The evaporator of a laboratory water chiller is a stack of 17 identical plates between two flat stainless covers, with deionised water and boiling R134a in alternate gaps; we need that plate, 5,100 a year. Fifteen of the plates have fluid on both sides and must together give at least 0.3 m² of wall between the two, and the four 14 mm ports lie on a rectangle of 48 x 250 mm about the plate's centre, water along one long side and refrigerant along the other, with discs of 24 x 2 mm shutting the blind ends of the galleries against the covers. The water can reach 11 bar while the refrigerant side is empty, no frame holds the stack together, and no copper or brass may touch the water.

At 5,100 a year from one shape, a press tool pays. I blank the plate from annealed 0.4 mm 316 strip and braze the stack with nickel, which keeps copper away from the water. At 86 x 288 mm, fifteen plates give 15 × 86 × 250 mm = 0.32 m².

Every second plate is turned half round. The 30° herringbone then crosses its neighbour's, and the ribs, 2 mm high, are brazed wherever they meet. With a 10 mm pitch each crossing holds about 87 mm²: at 11 bar that is 95 N on 1.9 mm² of rib flat, or 50 MPa.

The ports on one side stand on raised lands, those on the other on low ones. Turned round, a raised land meets a low one and seals that port off from the gap, while the other pair stays open. So one tool makes both fluids' channels.

The skirt leans out by one sheet thickness per 2.4 mm of stack. Each skirt therefore nests on the next, which locates the plates and closes their edges.

CAD program (FreeCAD, mm):

```python
"""Chevron plate. Its ribs cross those of its neighbours, and are brazed to them at every crossing; the radii of the pressing are left out"""

import math
import FreeCAD as App
import Part
from FreeCAD import Vector

SIDES = (-1, 1)
PLATE_SIZE, PLATE_CORNER, PLATE_PORTS, PLATE_PORT_D, PORT_LAND_D, PORT_SLOPE = (86, 288), 19, (48, 250), 14, 24, 3.5
PLATE_SHEET = 0.4
CHANNEL = 2
SKIRT = 4.5
PLATE_PITCH = CHANNEL + PLATE_SHEET
RIB_ANGLE, RIB_PITCH, RIB_FLAT = 30, 10, 1.5  # pitch and flats along the plate


def corners(size, at=(0, 0)):
    return [(at[0] + i * size[0] / 2, at[1] + j * size[1] / 2) for i in SIDES for j in SIDES]


WATER_PORTS, GAS_PORTS = corners(PLATE_PORTS)[:2], corners(PLATE_PORTS)[2:]


def rounded_rectangle(size, corner, z):
    """A centred wire at height z."""
    x, y = size[0] / 2 - corner, size[1] / 2 - corner
    arcs = [
        Part.makeCircle(corner, Vector(i * x, j * y, z), Vector(0, 0, 1), angle, angle + 90)
        for i, j, angle in ((1, 1, 0), (-1, 1, 90), (-1, -1, 180), (1, -1, 270))
    ]
    lines = [Part.makeLine(a.Vertexes[-1].Point, b.Vertexes[0].Point) for a, b in zip(arcs, arcs[1:] + arcs[:1])]
    return Part.Wire([edge for pair in zip(arcs, lines) for edge in pair])


def plate_form(skin):
    """What lies under a plate's lower skin (0) or upper skin (1). The skirt leans out by one thickness in one pitch, so each lies on the next.
    The ports at +x stand on lands as high as the ribs, and those at -x on lands as low as the furrows."""
    lean, low, high = PLATE_SHEET / PLATE_PITCH, skin * PLATE_SHEET, skin * PLATE_SHEET + CHANNEL
    inset, rows = (1 - skin) * PLATE_SHEET, round(0.6 * PLATE_SIZE[1] / RIB_PITCH)
    wave = [(k * RIB_PITCH + y + side * RIB_FLAT / 2, z) for k in range(-rows, rows) for y, z in ((0, low), (RIB_PITCH / 2, high)) for side in SIDES]
    points = [Vector(0, y, z) for y, z in [(wave[0][0], -SKIRT), *wave, (wave[-1][0], -SKIRT)]]
    section = Part.Face(Part.makePolygon(points + points[:1]))
    land, slope = PORT_LAND_D / 2, PORT_LAND_D / 2 + PORT_SLOPE

    angle = math.radians(RIB_ANGLE)
    half = section.extrude(Vector(math.cos(angle), math.sin(angle), 0) * PLATE_SIZE[0])
    form = half.fuse(half.mirror(Vector(0, 0, 0), Vector(1, 0, 0))).removeSplitter()

    height = SKIRT + 2 * CHANNEL
    outlines = [
        rounded_rectangle([size - 2 * d for size in PLATE_SIZE], PLATE_CORNER - d, z)
        for d, z in ((inset, -SKIRT), (inset + lean * height, height - SKIRT))
    ]
    form = form.common(Part.makeLoft(outlines, True, True))

    for x, y in GAS_PORTS:
        form = form.fuse(Part.makeCone(slope, land, CHANNEL, Vector(x, y, low)))
    for x, y in WATER_PORTS:
        form = form.cut(Part.makeCone(land, slope, CHANNEL, Vector(x, y, low)))
    return form.removeSplitter()


upper, lower = plate_form(1), plate_form(0)
part = upper.cut(lower)
for x, y in corners(PLATE_PORTS):
    part = part.cut(Part.makeCylinder(PLATE_PORT_D / 2, PLATE_PITCH + 2, Vector(x, y, -1)))

result = part.removeSplitter()
Part.show(result)
```
